Welding wire is live. Where it leaves the spool on our robot it enters a steel coupling, which must be held off an earthed steel plate by something that insulates.

Take the plate's face as zero. The coupling's axis runs parallel to it at a height of 57 mm, midway between two M5 threads in the plate that lie 22 mm to each side, square to the axis. The coupling has an M16 thread 22 mm long behind its hexagon, and a 4 mm lock nut; they are 21 and 22 mm across the corners.

Keep at least 30 mm of air between the coupling and any earthed metal, the M5 screw heads included. The wire conduit may drag on the coupling with 50 N along its axis.

Expect dust and some spatter. 300 a year.

The block is both bracket and insulator, so it is all acetal and no metal passes from coupling to plate. Its side view is one flat profile, milled from 15 mm plate and then drilled; the R2.5 corners at the post's foot let a 5 mm cutter in. It isn't for the laser, which burns and tapers acetal this thick and gives off formaldehyde.

That 15 mm is also the wall the coupling clamps on: 15 and the 4 mm nut leave 3 of its 22 mm of thread. The hole is 16.5 mm.

A foot 58 wide and 12 high takes the two M5 screws. Keeping it low matters: on a 1 mm washer the heads end 18 above the plate, which leaves about 32 mm of air to the coupling's nut.

The post is 28 wide and ends in a round of R14, with 5.75 mm round the hole. At its foot the drag gives 50 × 45 = 2,250 N mm on W = 28 × 15² / 6 = 1,050 mm³, or 2 MPa.

The part in CadQuery (millimetres):

```python
"""Guide block."""

import cadquery as cq

CLEARANCE = {3: 3.4, 4: 4.5, 5: 5.5, 6: 6.6, 8: 9, 10: 11, 14: 15.5}

GUIDE_AXIS, GUIDE_THREAD, GUIDE_WALL = (0, 57), 16, 15
GUIDE_POST = 28
GUIDE_FOOT = (58, 12)
GUIDE_BOLTS = [(0, -22), (0, 22)]

foot = (
    cq.Workplane("XY")
    .box(GUIDE_WALL, *GUIDE_FOOT, centered=(True, True, False))
    .edges("|X and >Z")
    .fillet(1)
)

post = (
    cq.Workplane("YZ")
    .workplane(offset=-GUIDE_WALL / 2)
    .moveTo(-GUIDE_POST / 2, 0)
    .lineTo(GUIDE_POST / 2, 0)
    .lineTo(GUIDE_POST / 2, GUIDE_AXIS[1])
    .threePointArc((0, GUIDE_AXIS[1] + GUIDE_POST / 2), (-GUIDE_POST / 2, GUIDE_AXIS[1]))
    .close()
    .extrude(GUIDE_WALL)
)

result = (
    foot.union(post)
    .edges("|X")
    .edges(
        cq.selectors.BoxSelector(
            (-GUIDE_WALL, -GUIDE_POST / 2 - 1, GUIDE_FOOT[1] - 1),
            (GUIDE_WALL, GUIDE_POST / 2 + 1, GUIDE_FOOT[1] + 1),
        )
    )
    .fillet(2.5)
    .faces(">X")
    .workplane(origin=(0, *GUIDE_AXIS))
    .hole(GUIDE_THREAD + 0.5)
    .faces("<Z")
    .workplane(origin=(0, 0, 0))
    .pushPoints(GUIDE_BOLTS)
    .hole(CLEARANCE[5])
)
```
